Inside a hollow spindle shaft, a bar must pull the collet rearward with 294 N while everything turns at up to 80,000 rpm. Measured rearward from the collet's rear face, the shaft's 4 mm bore runs from 0.3 to 97.5 mm, followed by disc springs with 4.2 mm holes. The spring nut, threaded M3, occupies 111.5 to 117.5 mm. The collet has an M3 thread, free for 8 mm ahead of its rear face. Collets are changed with up to 0.5 Nm, which the bar must pass on to the nut. Locking compound holds the nut on the bar, since the torque that unscrews a collet would unscrew the nut too. At tool release the bar slides 0.72 mm. A 2 mm earthing carbon rubs on the centre of its rear end. 1,000 bars a year are required.

Whirling is the danger. A 3.8 mm steel bar held only at collet and nut, 111 mm apart, has its first critical speed near 37,000 rpm, well inside the working range. Three lands, 3.99 mm across and 5 mm long, guide it in the 4 mm bore. The longest free span is then 25 mm, which is critical only above 700,000 rpm.

The bar is turned from 42CrMo4, hardened to 34 HRC and ground on the lands. Both ends carry M3 threads with a 2.2 mm relief, so collet and nut seat squarely on the shoulders. These reliefs are the weakest sections: 294 N gives 77 MPa of tension, and 0.5 Nm gives 239 MPa of shear, about 420 MPa together. That is under half the strength at this hardness. The rear end is plain and flush with the nut, and the carbon runs on it.

CAD program (CadQuery, mm):

```python
"""Drawbar. Its front end lies on z = 0, 5 mm ahead of the collet's rear face, and z runs rearward; the Z_ stations count from the shaft's nose."""

import cadquery as cq

EDGE = 0.3
M3 = (3, 0.5)
RELIEF = 1
BEARING_B = 6
PILOT_L = 3
Z_REAR_BEARING = 109
Z_CUP = Z_REAR_BEARING + BEARING_B
Z_REAR_THREAD = Z_CUP + PILOT_L + RELIEF
Z_COLLET_END = 26
DRAWBAR_D, DRAWBAR_HOLE, STUD_L, STUD_RELIEF = 3.8, 4, 5, 1.3
LANDS, LAND_D, LAND_L = (48, 78, 108), DRAWBAR_HOLE - 0.01, 5  # keep the bar from whirling
DISC_T = 0.4
DISC_CONE = 0.1
DISC_PAIRS = 14
SEAT_T = 1.4  # the seat under the discs is ground to suit their stack, which sets the pull of 294 N
NUT_L = 6
Z_SHAFT_END = Z_REAR_THREAD + 4.5
Z_DISCS = Z_SHAFT_END + SEAT_T
Z_NUT = Z_DISCS + DISC_PAIRS * (2 * DISC_T + DISC_CONE)
Z_NUT_END = Z_NUT + NUT_L


def steps(start, *rows):
    """Points (diameter, z) of a turned outline from rows (diameter, end station, front chamfer, rear chamfer)."""
    points, z = [], 0
    for d, end, front, rear in [(*row, 0, 0)[:4] for row in rows]:
        end -= start
        points += [(d - 2 * front, z), (d, z + front), (d, end - rear), (d - 2 * rear, end)]
        z = end
    return list(dict.fromkeys((round(d, 3), round(z, 3)) for d, z in points))


def relief(thread):
    return thread[0] - 1.6 * thread[1]


Z_DRAWBAR = Z_COLLET_END - STUD_L
DRAWBAR_OUT = steps(
    Z_DRAWBAR,
    (M3[0], Z_COLLET_END - STUD_RELIEF, EDGE),
    (relief(M3), Z_COLLET_END),
    *[row for z in LANDS for row in ((DRAWBAR_D, z), (LAND_D, z + LAND_L))],
    (DRAWBAR_D, Z_NUT),
    (relief(M3), Z_NUT + STUD_RELIEF),
    (M3[0], Z_NUT_END, 0, EDGE),
)

result = (
    cq.Workplane("XZ")
    .polyline([(0, 0), *[(d / 2, z) for d, z in DRAWBAR_OUT], (0, DRAWBAR_OUT[-1][1])])
    .close()
    .revolve(360, (0, 0), (0, 1))
)
```
